- End disc of an outrunner motor that works flooded with water. It joins magnet ring, shaft and propeller, and passes 0.6 N m peak and a thrust of 50 N forward or 40 N in reverse.
- Datum: the face of the fixed bush's plastic flange, 9.5 mm across, on which this part turns at 3,800 rpm; distances run toward the propeller.
- Magnet ring: 32 mm bore, 35 mm outside, ends at 3.25 mm. Its magnets stop 2.25 mm short of the datum. It must run true, for the air gap is 0.5 mm.
- Shaft: 3.92 mm. A clip on it can bear on this part's outer face.
- Propeller: its 2 mm floor lies on that face, held by two M3 x 6 screws at 10 mm radius. Between them it has two 4 mm water holes at the same radius.
- Cooling water has to pass through.
- Yearly need: 300.

The ring runs only as true as its seat does to the shaft hole, so both are turned in one chucking from 6061 bar. The anodised inner face then runs on the plastic bush and stands up to salt water.

A spigot of 31.94 mm enters the ring's bore with 0.03 mm all round for adhesive. It fills the 3.25 mm beyond the bush's face, clear of the magnets. At peak torque the bond carries 600 / 16 = 38 N over roughly 300 mm², so it is barely loaded. A rim of the ring's own 35 mm diameter stops it endwise.

The disc is 5.25 mm thick in all. That gives the M3 screws, which reach in by 4 mm, full thread, and the shaft 5.25 mm of press fit. The hole is 3.90 mm, 0.02 mm under the shaft. The clip backs the fit when the thrust pulls the other way. Two 4 mm holes line up with those of the propeller and let the water through.

The model, in FreeCAD:

```python
"""Rotor base. z runs toward the propeller; the face of the bush's flange, the brief's datum, lies at z = 20.75."""

import FreeCAD as App
import Part
from FreeCAD import Vector

ROTOR_D = 35
ROTOR_BORE = 32
ROTOR_Z = (1.5, 24)
ROTOR_BASE_Z, ROTOR_SCREW_R, ROTOR_VENT_D = (20.75, 26), 10, 4
SHAFT_D = 4
SHAFT_PLAY = 0.08
SHAFT_PRESS = 0.02


def half_section(points):
    """A face through (radius, z), to revolve about Z."""
    corners = [Vector(r, 0, z) for r, z in points]
    return Part.Face(Part.makePolygon(corners + corners[:1]))


ROTOR_HOLE_D = SHAFT_D - SHAFT_PLAY - SHAFT_PRESS
ROTOR_SPIGOT_D = ROTOR_BORE - 0.06  # bonded into the magnet ring
ROTOR_BASE_PROFILE = [(ROTOR_SPIGOT_D / 2 - 0.3, ROTOR_BASE_Z[0]), (ROTOR_SPIGOT_D / 2, ROTOR_BASE_Z[0] + 0.3), (ROTOR_SPIGOT_D / 2, ROTOR_Z[1]), (ROTOR_D / 2, ROTOR_Z[1]), (ROTOR_D / 2, ROTOR_BASE_Z[1])]

base = half_section([(ROTOR_HOLE_D / 2, ROTOR_BASE_Z[0]), *ROTOR_BASE_PROFILE, (ROTOR_HOLE_D / 2, ROTOR_BASE_Z[1])]).revolve(Vector(0, 0, 0), Vector(0, 0, 1), 360)

hole_z = ROTOR_BASE_Z[0] - 1
hole_h = ROTOR_BASE_Z[1] - ROTOR_BASE_Z[0] + 2
holes = []
for side in (1, -1):
    holes.append(Part.makeCylinder(3 / 2, hole_h, Vector(side * ROTOR_SCREW_R, 0, hole_z)))
    holes.append(Part.makeCylinder(ROTOR_VENT_D / 2, hole_h, Vector(0, side * ROTOR_SCREW_R, hole_z)))
base = base.cut(holes)

result = base
Part.show(result)
```
